Please design the panel that closes the gap between the drone's two hub plates on the side that faces a battery. It keeps spray and dirt out of the hub.

Take the mid-height between the plates as zero. Their inner faces are at +31 and -31 mm, and both are 3 mm thick. Each has two slots, 14.3 x 3.3 mm, centred 35 mm to either side of the panel's middle. The arm hinges on both sides leave 138 mm of width.

Two battery leads, 13 mm in diameter, pass through side by side. Their centres are 7.5 mm either side of the middle and 14 mm below zero. They are already connected when the panel goes in from above; the upper plate follows. The panel carries no load. It sees sun, crop chemicals and a daily hosing. We need 600 a year.

The panel only has to fill a flat opening, so it is laser-cut from 3 mm ASA sheet, which stands up to sun and needs no tool.

The body is 134 x 61.5 mm, and leaves about 2 mm to each hinge. Four tabs, 14 mm wide, reach into the slots at top and bottom. They end 0.5 mm short of the plates' outer faces, so nothing sticks out. Once the upper plate is on, the panel is captive and needs no screws.

A body of the full 62 mm would have no play in height. In the sun, 40 degrees warmer, it grows nearly 0.2 mm more than the aluminium between the plates, and the cut can add as much, so the plates would squeeze it. The body's upper edge therefore lies 0.5 mm under the upper plate, 30.5 mm above zero, and about 0.1 mm is left at worst. The slit over it is far narrower than the gaps at the hinges.

Because the leads are already in place, their opening can't be a closed hole. It is a notch, 31 mm wide and open at the lower edge, that drops over both leads. It leaves 1.5 mm beside and above them, and its upper corners are rounded at 6.5 mm to follow the sheaths.

By itself, the notch would let spray and dirt into the hub: under the leads it is open, 31 mm wide and 10.5 mm high, and with the gaps round them that makes about 490 mm2. An apron of soft 3 mm EPDM sheet, 51 mm wide and 35 mm high, shuts it. It is glued to the panel's inner face, level with the body's lower edge, and overlaps the notch by 10 mm at the sides and the top. It has a 12 mm hole for each lead, 7.5 mm to either side of its middle and 17 mm above its lower edge, and one level slit that runs from a side edge through both holes. The leads lie only 2 mm apart, so the apron can't drop over them with the panel. Once the panel stands in place, and before the upper plate goes on, the apron is slipped over both leads from the side and glued on. It is a piece of its own, so the model shows the panel alone.

The model, in OpenSCAD:

```openscad
// Side panel.

$fn = 96;

PLATE_T = 3;
PLATE_IN = 31;
PLATE_OUT = PLATE_IN + PLATE_T;
PANEL_W = 134;
PANEL_T = 3;
PANEL_PLAY = 0.5;  // under the upper plate, for the cut and for growth in the sun
PANEL_TAB_Y = 35;
PANEL_TAB_W = 14;
BATTERY_LEAD_D = 13;
BATTERY_LEAD_Y = 7.5;
SPACER_H = 10;
BUS_T = 2;
BUS_ZS = [SPACER_H - PLATE_IN, 2 * SPACER_H + BUS_T - PLATE_IN];
BUS_MID = (BUS_ZS[0] + BUS_T + BUS_ZS[1]) / 2;

module rounded_rectangle(w, h, r) {
    offset(r = r)
        square([w - 2 * r, h - 2 * r], center = true);
}

linear_extrude(PANEL_T)
    difference() {
        union() {
            translate([-PANEL_W / 2, -PLATE_IN])
                square([PANEL_W, 2 * PLATE_IN - PANEL_PLAY]);
            for (x = [-PANEL_TAB_Y, PANEL_TAB_Y])
                translate([x, 0])
                    square([PANEL_TAB_W, 2 * PLATE_OUT - 1], center = true);
        }
        // it drops over the battery's leads; a separate rubber apron shuts it
        translate([0, BUS_MID + BATTERY_LEAD_D / 2 + 1.5 - PLATE_IN])
            rounded_rectangle(2 * BATTERY_LEAD_Y + BATTERY_LEAD_D + 3, 2 * PLATE_IN, BATTERY_LEAD_D / 2);
    }
```
